A technician's thumb pushes this button 3.5 mm rearward to unlock the ejector lever of a server sled, and its far end must push a crank arm whose face rests 20 mm behind the sled's front edge, against a spring that reaches 9 N. It slides in a channel 16.4 mm wide and 2.3 mm high, whose floor is 1 mm above the sled's underside; on the left, seen from above with the front toward you, the channel has a side pocket 2.5 mm deep, from 4 to 11.5 mm behind the front edge, for end stops. Ahead of the edge there is room 14 mm forward, 12 mm to each side of the centre line and 5 mm up from the underside; service touch points are blue, any plastic must be flame-retardant, and 30,000 are needed a year.

The job is a thumb pad, a guided slide and a pusher in one piece, so I mould it in blue flame-retardant PC-ABS.

The stem is 16 mm wide and 2 mm thick, which leaves 0.2 mm at each side and 0.15 mm above and below. A lug 4 mm long reaches into the side pocket. The pocket is 7.5 mm long, so the lug gives exactly 3.5 mm of travel and stops the button both ways. A 5 mm tongue with a rounded tip reaches the crank at 20 mm, so the contact can roll as the crank turns.

The head is 19.5 × 8 mm and 4.5 mm thick, with a shallow hollow for the thumb. It starts 3.6 mm ahead of the edge, so it stays 0.1 mm clear when pressed. A pocket from below leaves walls of about 2 mm, like the stem, which avoids sink marks. The mould parts at the stem's top face and is gated at the hidden lug.

The part in FreeCAD (millimetres):

```python
"""Release button."""

import FreeCAD as App
import Part
from FreeCAD import Vector

FLOOR = 1.0
BAR_Z = (0.2, 4.7)
CATCH_AT = (-18, 22)
BUTTON_W = 19.5
BUTTON_TRAVEL = 3.5
STEM_W = 16
BUTTON_LUG_X = -10.5
BUTTON_LUG_Y = (4, 8)
SKIN_Z = 3.3


def span(middle, size):
    return middle - size / 2, middle + size / 2


def block(x, y, z, r=0):
    """A block between three pairs of limits."""
    solid = Part.makeBox(x[1] - x[0], y[1] - y[0], z[1] - z[0], Vector(x[0], y[0], z[0]))
    if not r:
        return solid
    upright = [e for e in solid.Edges if abs(e.tangentAt(e.FirstParameter).z) > 0.99]
    return solid.makeFillet(r, upright)


z, tip = (FLOOR + 0.15, SKIN_Z - 0.15), CATCH_AT[1] - 2
back = -BUTTON_TRAVEL - 0.1

head = block(span(0, BUTTON_W), (back - 8, back), BAR_Z, r=1.2)
# thumb hollow
hollow = Part.makeCylinder(40, BAR_Z[1] - BAR_Z[0] + 2, Vector(0, -51, BAR_Z[0] - 1))

result = (
    head.cut(hollow)
    .cut(block(span(0, STEM_W), (-9, -5.5), (0, 2.9), r=1))
    .fuse(block(span(0, STEM_W), (-4.5, 12), z))
    .fuse(block((BUTTON_LUG_X, 0), BUTTON_LUG_Y, z))
    .fuse(block(span(0, 5), (4, tip), z, r=2.4))
    .removeSplitter()
)
Part.show(result)
```
